A slot 404 mm long and 20 mm wide in a robot's housing must be narrowed until no finger fits, yet a neck has to travel along it. The neck is 18 mm thick and has a 13.5 mm hole along the slot, centred 3 mm below the housing's top; at the ends of its travel it stops 6 mm short of the slot's ends. At each end a sheet tongue, 11 mm long, 10 mm wide and 1.2 mm thick, lies flush with the top on the slot's centre line, with a 3.4 mm hole 196.5 mm from the middle. The guard bears only its own weight and a stray touch, in a room where surfaces are wiped with ethanol; 200 a year.

A straight bar through the neck's hole closes the middle of the slot and never has to move. At 10 mm wide it leaves 5 mm on each side.

With a height of 6 mm its diagonal is 11.7 mm, so it clears the 13.5 mm hole by 0.9 mm at the corners. Between its ends it sags about 0.04 mm under its own weight. A push in the middle can bend it 1.5 mm before it touches the hole.

It is 6061 flat bar, sawn to 403 mm and anodised. The only milling is a step at each end, 11 mm long and 1.2 mm deep, which puts the bar's top level with the tongues above it. An M3 thread goes through each step. The ends stay within the bar's section, so it can be threaded through the neck lengthwise.

The model, in build123d:

```python
"""Slot bar."""

import math
from build123d import *

PITCH = {2.5: 0.45, 3: 0.5, 4: 0.7, 5: 0.8, 6: 1.0, 8: 1.25}
SHEET = 1.2
TOP_SLOT_HALF, TOP_SLOT_Y, STRIP_HALF = 202, (17, 37), 201.5
SLOT_BAR_W = 10
SLOT_BAR_T = 6
SLOT_BAR_Y = sum(TOP_SLOT_Y) / 2
SLOT_TONGUE = 11
SLOT_BAR_SCREWS = [(side * (TOP_SLOT_HALF - SLOT_TONGUE / 2), SLOT_BAR_Y) for side in (-1, 1)]
WAYS = {"+x": (1, 0, 0), "-x": (-1, 0, 0), "+y": (0, 1, 0), "-y": (0, -1, 0), "+z": (0, 0, 1), "-z": (0, 0, -1)}


def frame(origin, z, x):
    return Location(Plane(origin, WAYS[x], WAYS[z]))


def face(way, level, points):
    """Places on the face that looks toward way; each point gives the two other coordinates, in x, y, z order."""
    k = "xyz".index(way[1])
    return [frame((*p[:k], level, *p[k:]), way, "+y" if k == 0 else "+x") for p in points]


def both(half):
    return (-half, half)


def sketch_plane(along, level):
    """A plane across that axis, whose own x and y are the two other axes in x, y, z order."""
    return {"x": Plane.YZ.offset(level), "y": Plane.XZ.offset(-level), "z": Plane.XY.offset(level)}[along]


def prism(along, span, outline, rounds=(), mode=Mode.ADD):
    """An outline extruded over span; rounds: (radius, corners)."""
    with BuildSketch(sketch_plane(along, span[0]), mode=Mode.PRIVATE) as section:
        Polygon(*outline, align=None)
        for radius, corners in rounds:
            fillet([v for v in section.vertices() if any(math.dist(c, (v.X, v.Y)) < 1e-6 for c in corners)], radius)
    extrude(section.sketch, amount=span[1] - span[0], dir=WAYS["+" + along], mode=mode)


def slab(x, y, z, r=0, along="z", mode=Mode.ADD):
    """A block between limits, with its edges along one axis rounded."""
    spans = dict(x=sorted(x), y=sorted(y), z=sorted(z))
    length = spans.pop(along)
    u, v = spans.values()
    corners = [(u[0], v[0]), (u[1], v[0]), (u[1], v[1]), (u[0], v[1])]
    prism(along, length, corners, [(r, corners)] if r else (), mode)


def pocket(x, y, z, r=0, along="z"):
    slab(x, y, z, r, along, Mode.SUBTRACT)


def turned(profile, places=(Location(),), mode=Mode.ADD):
    """A profile of (diameter, z) revolved about z at each place."""
    with BuildSketch(Plane.XZ, mode=Mode.PRIVATE) as section:
        Polygon(*[(d / 2, z) for d, z in profile], align=None)
    shape = revolve(section.sketch, Axis.Z, mode=Mode.PRIVATE)
    with Locations(*places):
        add(shape, mode=mode)


def bored(places, *steps, point=False):
    """Stepped holes of (diameter, depth) from the face inward; point: the last step ends in the drill's cone."""
    profile, top = [(0, 0)], 0
    for d, depth in steps:
        profile += [(d, -top), (d, -depth)]
        top = depth
    turned(profile + [(0, -top - point * steps[-1][0] / 2 * math.tan(math.radians(20)))], places, Mode.SUBTRACT)


def tapped(places, m, depth, through=False):
    if through:
        bored(places, (m, depth))
    else:
        bored(places, (m, depth), (m - PITCH[m], depth + 3 * PITCH[m]), point=True)


# Origin in the middle of its top; its ends are stepped under the shell's tongues
with BuildPart() as bar:
    slab(both(STRIP_HALF), both(SLOT_BAR_W / 2), (-SLOT_BAR_T, 0))
    for side in (-1, 1):
        pocket((side * (STRIP_HALF - SLOT_TONGUE), side * STRIP_HALF), both(SLOT_BAR_W), (-SHEET, 0))
    tapped(face("+z", -SHEET, [(x, 0) for x, _ in SLOT_BAR_SCREWS]), 3, SLOT_BAR_T, True)

result = bar.part
```
